A spray mast stands against the front wall of a pump housing on an orchard robot and must come off for transport.

- The mast is a 25 mm square steel tube. Its back is welded to this part, which lies flat on the wall.
- Behind the 2 mm wall is a plate with four M6 threads, 58 mm apart across and 28 mm up. The screws are M6 x 16, and need 8 mm of thread.
- The housing's lid begins 34 mm above the middle of the screws and must lift off past the part.
- Load: a branch pushes the mast's top with 100 N, 744 mm above the middle of the screws, from any side.
- Rain and spray liquid.
- One per machine, 100 a year.

The push makes 100 x 744 = 74 N m, which tips the foot about its upper or lower edge. I make the plate 80 x 56 mm: its edge then lies 42 mm from the far pair of screws, and each of these pulls about 800 N. The top stays 6 mm under the lid.

That pull bends the plate between screw and mast, over 16.5 mm: 13 N m. At 6 mm thickness this gives about 80 MPa in S235, so the foot doesn't spring and the mast doesn't nod. With the 2 mm wall, 6 mm also leaves the screws their 8 mm of thread.

The plate is laser cut with four 7 mm holes and 4 mm corners. Along each side of the tube, 16.5 mm lies between its face and the screws' centres, room for a weld and a screw head. It is powder coated together with the mast.

CAD program (CadQuery, mm):

```python
"""Mast foot."""

import cadquery as cq

CLEAR = {4: 4.5, 5: 5.5, 6: 7, 10: 11, 12: 13.5}  # clearance holes
MAST_FOOT = (80, 56, 6)
MAST_SCREWS = (58, 28)

size = MAST_FOOT
d = CLEAR[6]
corner = 4

result = (
    cq.Workplane("XY")
    .box(*size, centered=(True, True, False))
    .edges("|Z")
    .fillet(corner)
    .faces(">Z")
    .workplane(origin=(0, 0, size[2]))
    .rarray(*MAST_SCREWS, 2, 2)
    .hole(d)
)
```
